- Front end of a thermal camera's pod: holds the window, seals the pod and shades the window.
- Datum: optical axis at this part's back face, z forward.
- Pod tube behind, over a rubber gasket: 130 wide, round above at radius 65, flanks down to −34, then chamfered to a 76 mm wide base at −71. M3 threads at (±40.3, 40.3) and (±35, −62).
- Window unit: 84 mm rim from z 2 to 5, then a 75 mm nose to z 10. An O-ring 79 × 2.5 lies on each side of the rim.
- A camera plate presses the window unit from behind, held by six M3 on a 94 mm circle, first at 0°.
- Clear view: 40 mm glass in the middle.
- Reach ahead: 60 mm at most, because of an antenna.
- Sun, rain, −10 to 60 °C.
- 200 yearly.

The window seat needs a true depth. A pocket 84.4 mm across and 7 deep leaves 2 mm for each 2.5 mm O-ring, a squeeze of 20%. A 3 mm lip with a 76 mm opening holds the window from the front, flush with the face at z 10. Milling from a 6061 block gives that depth and the visor in one piece; a casting would still need the seat machined.

The outline follows the pod. Four countersunk M3 screws hold it on, and six threads 7 mm deep take the camera plate without breaking through.

The visor stands 28 mm ahead over the top, with a 3 mm wall, and falls away at 20° along the flanks to a 2 mm rim. Its tip lies at least 56° off the axis from the glass, so only a very wide lens would see it. The piece is tumbled and powder coated.

CAD program (build123d, mm):

```python
"""Thermal bezel."""

import math
from build123d import *

X = Vector(1, 0, 0)
Z = Vector(0, 0, 1)
UP, DOWN = (Align.CENTER, Align.CENTER, Align.MIN), (Align.CENTER, Align.CENTER, Align.MAX)
PITCH = {3: 0.5, 4: 0.7, 5: 0.8, 6: 1, 8: 1.25, 10: 1.5, 12: 1.5, 16: 2}  # ISO 261 threads, coarse but for M12
CLEAR = {3: 3.4, 4: 4.5, 5: 5.5, 6: 6.6, 8: 9}  # ISO 273 clearance holes


def grid(xs, ys):
    return [(x, y) for x in xs for y in ys]


def both(*values):
    return [s * v for v in values for s in (-1, 1)]


def polar(r, *angles):
    return [(r * math.cos(math.radians(a)), r * math.sin(math.radians(a))) for a in angles]


def slope(degrees):
    return math.tan(math.radians(degrees))


POD_R = 65
POD_SIDE = -34
POD_BASE = -71
POD_FLAT = 38
POD_SCREWS = polar(57, 45, 135) + grid(both(35), [-62])
BEZEL_T = 10
BEZEL_RIM = 2
VISOR_L = 28
VISOR_WALL = 3
VISOR_RAKE = 20
APERTURE = 76
PANE_D = 84
PANE_LIP = 3
SLED_SCREWS = polar(47, *range(0, 360, 60))


def at(point, z=Z, x=None):
    return (Plane(point, z_dir=z) if x is None else Plane(point, x, z)).location


def on(face, points):
    """Places at points of a face, which is a height, a plane or a place."""
    face = Pos(0, 0, face) if isinstance(face, (int, float)) else face.location if isinstance(face, Plane) else face
    return [face * Pos(*point) for point in points]


def under(height, points):
    return [at((*point, height), -Z, X) for point in points]


def drill(places, d, depth):
    with Locations(*places):
        Cylinder(d / 2, depth, align=DOWN, mode=Mode.SUBTRACT)


def blind(places, d, depth, core, deep):
    """A tapped or reamed hole over its drilled core, which ends in the drill's point."""
    drill(places, d, depth)
    drill(places, core, deep)
    with Locations(*[place * Pos(0, 0, -deep) for place in places]):
        Cone(0, core / 2, 0.3 * core, align=DOWN, mode=Mode.SUBTRACT)


def tap(places, d, depth):
    blind(places, d, depth, d - PITCH[d], depth + 2 * PITCH[d])


def countersink(places, d, depth):
    """For ISO 10642 heads."""
    drill(places, CLEAR[d], depth)
    with Locations(*places):
        Cone(d / 2, 1.12 * d, 0.62 * d, align=DOWN, mode=Mode.SUBTRACT)


def block(x, y, z, mode=Mode.ADD):
    """A box between two values of x, y and z."""
    with Locations((sum(x) / 2, sum(y) / 2, sum(z) / 2)):
        Box(abs(x[1] - x[0]), abs(y[1] - y[0]), abs(z[1] - z[0]), mode=mode)


def rod(d, z0, z1, places=((0, 0),), mode=Mode.ADD):
    with Locations(*[(x, y, min(z0, z1)) for x, y in places]):
        Cylinder(d / 2, abs(z1 - z0), align=UP, mode=mode)


def inset(line, by):
    """The corners of an open line, moved to its right."""
    ways = [(Vector(b) - Vector(a)).normalized().cross(Z) for a, b in zip(line, line[1:])]
    points = [Vector(p) + (u + v) * (by / (1 + u.dot(v))) for p, u, v in zip(line, ways[:1] + ways, ways + ways[-1:])]
    return [(p.X, p.Y) for p in points]


def pod_profile(z=0, less=0, radius=3):
    line = inset([(-POD_R, 0), (-POD_R, POD_SIDE), (-POD_FLAT, POD_BASE), (POD_FLAT, POD_BASE), (POD_R, POD_SIDE), (POD_R, 0)], -less)
    with BuildSketch(Plane.XY.offset(z)) as sketch:
        with BuildLine():
            Polyline(*line)
            ThreePointArc(line[-1], (0, POD_R - less), line[0])
        make_face()
        fillet(sketch.vertices().filter_by_position(Axis.Y, POD_BASE, POD_SIDE + less), radius)
    return sketch.sketch


VISOR_PLANE = Plane((0, POD_R, BEZEL_T + VISOR_L), X, (0, -slope(VISOR_RAKE), 1))

with BuildPart() as bezel:
    extrude(pod_profile(), BEZEL_T + VISOR_L)
    extrude(pod_profile(BEZEL_T, VISOR_WALL, 9), VISOR_L, mode=Mode.SUBTRACT)
    with BuildPart(mode=Mode.SUBTRACT):  # the visor runs out along the flanks into a low rim
        block(both(2 * POD_R), both(2 * POD_R), (BEZEL_T + BEZEL_RIM, BEZEL_T + VISOR_L))
        split(bisect_by=VISOR_PLANE, keep=Keep.TOP)
    rod(APERTURE, 0, BEZEL_T, mode=Mode.SUBTRACT)
    rod(PANE_D + 0.4, 0, BEZEL_T - PANE_LIP, mode=Mode.SUBTRACT)
    countersink(on(BEZEL_T, POD_SCREWS), 3, BEZEL_T)
    tap(under(0, SLED_SCREWS), 3, 7)

result = bezel.part
```
